Two dummy army crates ride on a parade cart, and each needs two end boards, 80 a year. A crate is 285 wide and 248 high outside, without its trim. Its side boards, floor and lid are each 9 thick; the sides run the full length, and floor and lid cover the whole width. Two upright cleats, 55 wide, and a handle bar are attached to the end's outer face. The crates stand outdoors, painted, and stay on the cart.

The end sits between the sides and between floor and lid, so it is 285 - 18 = 267 wide and 248 - 18 = 230 high. All four edges then meet a board face and can be glued, and the crate stays square without corner blocks inside.

Plywood holds its size in damp better than a solid board of this width, and it looks right under army green. At 9 mm it is cut from the same sheet as the other boards. The cleats and handle outside stiffen it, so it needs nothing thicker. It is a plain sawn rectangle with no holes or rebates, and it fits either end.

The model, in FreeCAD:

```python
"""Crate end."""

import FreeCAD as App
import Part
from FreeCAD import Vector

CRATE_W = 285
CRATE_H = 248
PLY = 9

result = Part.makeBox(CRATE_W - 2 * PLY, CRATE_H - 2 * PLY, PLY, Vector(PLY - CRATE_W / 2, PLY, 0))
Part.show(result)
```
